Two opposite walls of a sample cell are needed, 40,000 pieces a year, each passing light from 220 to 2000 nm and holding two larger quartz-glass walls 10 mm apart, with an error of its own within 0.01 mm. Measured from the middle of the inner face's bottom edge, the larger walls' inner faces stand 5 mm to either side and rise 45 mm, a quartz floor 2 mm thick meets the inner face at the foot, a loose cover rests on the rim, and the wall of the tightest instrument pocket is 1.32 mm outward, where the cell needs at least 0.05 mm of clearance. Fingers press the outer face with 3 N about 4 mm below the rim, and the part meets solvents, dilute acid and 121 °C steam without leaching.

The width of this plate is the light path, so its long edges are the critical faces. They are lapped in stacks to 10 ±0.01 mm and left square, to butt closely against the larger walls.

Quartz glass passes the ultraviolet, resists the chemicals and can be fused to its quartz neighbours without glue. The plate is cut from sheet and ground. Its inner face is polished before fusing, while tools can still reach it, and its outer face afterwards.

At 1.25 mm thick it stays 0.07 mm inside the tightest pocket. Under 3 N, an 8 mm high strip across the 10 mm span sees 7.5 N mm / 2.08 mm³ = 3.6 MPa, against 6.8 MPa allowed.

The outer edges at rim and foot have 0.25 mm chamfers. The inner rim edge is broken by only 0.1 mm against chipping, which leaves a flat 0.9 mm wide for the cover.

CAD program (OpenSCAD, mm):

```openscad
// Narrow window. Inner face on z = 0, foot on y = 0. Its width sets the path between the wide windows.

$fn = 96;

PATH = 10;              // both light paths of the standard cuvette
WIDTH = 12.5;           // fits the standard cuvette holder, 12.65 to 13
HEIGHT = 45;
EDGE = 0.25;            // chamfer on the outer edges
MOUTH_EDGE = 0.1;       // the mouth's edges are broken against chipping
WALL = (WIDTH - PATH) / 2;

// Side profile: height along x, wall thickness along y
module profile() {
    polygon([
        [0, 0],
        [HEIGHT - MOUTH_EDGE, 0],
        [HEIGHT, MOUTH_EDGE],
        [HEIGHT, WALL - EDGE],
        [HEIGHT - EDGE, WALL],
        [EDGE, WALL],
        [0, WALL - EDGE]
    ]);
}

module window() {
    rotate([90, 0, 90])
        linear_extrude(height = PATH, center = true)
            profile();
}

window();
```
